On top of a lifting station is a flat seat for small site equipment. This beam carries the seat, and nothing else.

Requirements:
- Span the 1,460 between two cross beams, 120 square, and meet both with tops and undersides level.
- Carry a 500 × 490 × 5 steel plate on its top. The plate's middle lies 225 behind the middle of the span and 60 to the left of the beam's axis.
- Take two gussets against its left side, 100 deep, that prop the plate's overhang.
- Bear the 10 kg plate and 40 kg of equipment, which may stand at the plate's left edge, 310 from the beam's axis.
- Weigh little, as the whole station has a mass limit.
- Indoor use. 60 needed each year.

With 50 kg on it, this beam hardly works. The load bends it with 490 × 955 × 505 / 1,460 = 162 N m, and 40 kg at the plate's edge twists it with 122 N m.

Level tops and undersides fix the height at 120. With the same square outside as the cross beams, only the wall is left to choose. A 2 mm wall still has a modulus of about 36 cm³. That gives 4.5 MPa in bending, and the closed section takes the twist at 2.2 MPa in shear. A 3 mm wall would add some 5 kg for nothing.

S235 tube is sawn square to 1,460. Both ends are shut by the cross beams, so a 6 mm hole is drilled in the underside, 300 from the front end, to let out the air that welding heats.

CAD program (build123d, mm):

```python
"""Middle beam. It runs along z from its front end at z = 0, with y up and +x to the left."""

from collections import namedtuple
from build123d import *

BACK = (0, 1, 0)
UP = (0, 0, 1)
ON_BASE = (Align.CENTER, Align.CENTER, Align.MIN)
PITCH = {4: 0.7, 5: 0.8, 6: 1, 8: 1.25, 10: 1.5, 12: 1.75, 16: 2, 20: 2.5}  # ISO 261, coarse
VENT_D = 6  # lets the air out of a tube that is welded shut
Drilling = namedtuple("Drilling", "at along d depth kind sink", defaults=("plain", 0))
TUBE = 120
WALL = 3
HALF = TUBE / 2
POST_Y = 790
INNER_Y = POST_Y - HALF
SPAN = 2 * INNER_Y
MIDDLE_WALL = 2  # the middle beam carries only the top plate
BEAM_VENT, MIDDLE_BEAM_VENT = ([Drilling((0, -HALF, 300), BACK, VENT_D, wall)] for wall in (WALL, MIDDLE_WALL))


def place(origin, z=UP, x=None):
    return Plane(origin, x_dir=x, z_dir=z).location


def tap_drill_depth(hole):
    return hole.depth + 3 * PITCH[hole.d]


def drill(holes):
    """Cuts holes into the part that is being built."""
    for hole in holes:
        with Locations(place(hole.at, hole.along)):
            Cylinder(hole.d / 2, hole.depth, align=ON_BASE, mode=Mode.SUBTRACT)
            if hole.sink:
                Cone(hole.sink / 2, hole.d / 2, (hole.sink - hole.d) / 2, align=ON_BASE, mode=Mode.SUBTRACT)
            if hole.kind == "blind":
                Cylinder((hole.d - PITCH[hole.d]) / 2, tap_drill_depth(hole), align=ON_BASE, mode=Mode.SUBTRACT)


width = TUBE
height = TUBE
wall = MIDDLE_WALL
length = SPAN
holes = MIDDLE_BEAM_VENT
mitred = False

with BuildPart() as part:
    with BuildSketch():
        RectangleRounded(width, height, 2 * wall)
        RectangleRounded(width - 2 * wall, height - 2 * wall, wall, mode=Mode.SUBTRACT)
    extrude(amount=length)
    if mitred:
        split(bisect_by=Plane((0, 0, width / 2), z_dir=(-1, 0, 1)))
        split(bisect_by=Plane((0, 0, length - width / 2), z_dir=(-1, 0, -1)))
    drill(holes)

result = part.part
```
